Design the ring that squeezes a slit steel hub onto a plain 19 mm motor shaft, so that 6 Nm passes in both directions without slip. The hub is 23.98 mm in diameter with a 2.5 mm wall. It has a 30 mm collar, taken as datum, and a 7.5 mm round window centred 4.4 mm from it. The motor's pilot ends 13 mm from the collar, and the bore around the ring is 47 mm for the first 1 mm from the collar and 54 mm beyond. A hex key can reach in from one side only, square to the shaft, 14 mm off its axis and 5.5 mm from the collar. The ring must not creep along or round the hub while slack. It turns at up to 6,000 rpm, so balance matters. Yearly need: 2,000.

One tangential M5 screw suits the single key position. The ring is turned from 42CrMo4, 44 mm outside, 24 mm in bore and 11 mm wide, then slit 1.6 mm on one side.

- At 8.3 Nm the screw, which must be class 10.9, pulls about 8.3 kN. A cautious μFd = 0.1 x 8,300 x 0.019 gives 16 Nm against the 6 needed.
- With its line 14 mm off the axis, the screw dips 0.5 mm into the hub's window. That keeps the slack ring from turning or sliding off.
- The head sits in a 9 mm counterbore. The 1 mm cheeks left on each side tie its seat to the rest of the ring.
- Two 5.2 mm through holes on the side away from the slit restore the balance.

The ring is tumbled to break its edges, and blackened.

The part in FreeCAD (millimetres):

```python
"""Clamp ring. The tangential screw also catches a window of the hub, so that the ring neither turns nor slides off; two holes restore the balance."""

import math
import FreeCAD as App
import Part
from FreeCAD import Vector

LEAD = 0.5
CLEAR = {2.5: 2.9, 3: 3.4, 4: 4.5, 5: 5.5, 6: 6.6}
CLAMP_W = 11
CLAMP_D = 44
CLAMP_BORE = 24
CLAMP_SCREW_Y, CLAMP_SEAT_X, CLAMP_CBORE, SLIT_W = 14, 9.5, 9, 1.6
POISE_D, POISE_R, POISE_AT = 5.2, 17, (-90, -116)  # balancing holes


def polar(r, angle):
    return r * math.cos(math.radians(angle)), r * math.sin(math.radians(angle))


def contour(d, inside=False):
    """The (r, z) corners of the outside or bore from z = 0, with its outer corners chamfered."""
    r, out = d / 2, -1 if inside else 1
    return [(r - out * LEAD, 0), (r, LEAD), (r, CLAMP_W - LEAD), (r - out * LEAD, CLAMP_W)]


def turned(points):
    """A half section through (r, z) corners, revolved about z from the side of the slit."""
    corners = [Vector(0, r, z) for r, z in points]
    half = Part.Face(Part.makePolygon(corners + corners[:1]))
    return half.revolve(Vector(0, 0, 0), Vector(0, 0, 1), 360)


ring = turned(contour(CLAMP_D) + contour(CLAMP_BORE, inside=True)[::-1])
ring = ring.cut(Part.makeBox(SLIT_W, CLAMP_D, CLAMP_W, Vector(-SLIT_W / 2, 0, 0)))

seat = Vector(CLAMP_SEAT_X, CLAMP_SCREW_Y, CLAMP_W / 2)
# the cheeks beside the head tie its seat to the ring
ring = ring.cut(Part.makeCylinder(CLAMP_CBORE / 2, CLAMP_D, seat, Vector(1, 0, 0)))
ring = ring.cut(Part.makeCylinder(CLEAR[5] / 2, CLAMP_SEAT_X, seat, Vector(-1, 0, 0)))
ring = ring.cut(Part.makeCylinder(5 / 2, CLAMP_D, seat, Vector(-1, 0, 0)))

for a in POISE_AT:
    ring = ring.cut(Part.makeCylinder(POISE_D / 2, CLAMP_W, Vector(*polar(POISE_R, a), 0)))

result = ring.removeSplitter()
Part.show(result)
```
